A spray head hangs under a drone's outer motor on a swinging stalk. We need the straight piece between the stalk's pivot fitting and the head, 400 a year.

From the pivot axis, the fitting has a 12.1 mm bore from 12 to 32 mm. The head has an equal bore from 176 to 202 mm. Both grip the outside. A 3 mm motor lead enters from the side just beyond the fitting, facing along the pivot axis, and runs on inside to the head.

The stalk with its head weighs 0.25 kg. Its pivot slips at about 1 N m, except against its end stops; design for 1 N m in any direction. Everything here is wet with farm chemicals, and mass at the arm's end should be kept down.

The two bores set the outside at 12 mm, with 0.1 mm left for epoxy, and the length at 202 − 12 = 190 mm. What remains is the wall, the material and the way in for the lead.

Phenolic laminate tube is light, doesn't corrode and bonds well. I take a 2 mm wall, which leaves an 8 mm bore for the 3 mm lead.

The lead's hole is 6 mm across, in one wall only, 34 mm from the tube's start. That puts its middle 14 mm beyond the fitting, outside the glued length. It is also the weakest place. Facing along the pivot axis, it lies where a swinging knock bends the tube least. A sideways knock bends right through it: a section modulus of about 74 mm³ is left there, so 1 N m gives some 14 MPa, which is modest for this laminate. Sawing and one drilled hole nearly make the part, but the hole's square edges would chafe the lead. Both are therefore rounded by 0.5 mm before the tube is glued in; a small ball-shaped burr reaches the inner one through the hole. The gap of 1.5 mm all round would let spray run down inside to the motor, so it is filled with neutral-cure silicone once the lead is through.

The part in FreeCAD (millimetres):

```python
"""Stalk tube. z runs toward the head from the tube's start, 12 mm from the pivot axis, which lies along y."""

import FreeCAD as App
import Part
from FreeCAD import Vector

STALK_EYE_L = 32
STALK_SEAT = 20
STALK_D = 12
STALK_WALL = 2
HEAD_AT = 176  # pivot to the atomiser's sleeve
HEAD_SEAT = 26
STALK_L = HEAD_AT + HEAD_SEAT - (STALK_EYE_L - STALK_SEAT)


def drilled(d, depth, way, *mouths):
    return [Part.makeCylinder(d / 2, depth, mouth, way) for mouth in mouths]


def tube(d, wall, length):
    return Part.makeCylinder(d / 2, length).cut(Part.makeCylinder(d / 2 - wall, length))


STALK_LEAD_HOLE = (34, 6)  # from the tube's start, diameter; silicone fills the gap round the lead
STALK_LEAD_EDGE_R = 0.5  # the lead bends over the rounded edges

part = tube(STALK_D, STALK_WALL, STALK_L)
part = part.cut(drilled(STALK_LEAD_HOLE[1], STALK_D, Vector(0, -1, 0), Vector(0, 0, STALK_LEAD_HOLE[0])))
lead_edges = [e for e in part.Edges if isinstance(e.Curve, Part.BSplineCurve)]  # the hole's outer and inner edge
part = part.makeFillet(STALK_LEAD_EDGE_R, lead_edges)

result = part
Part.show(result)
```
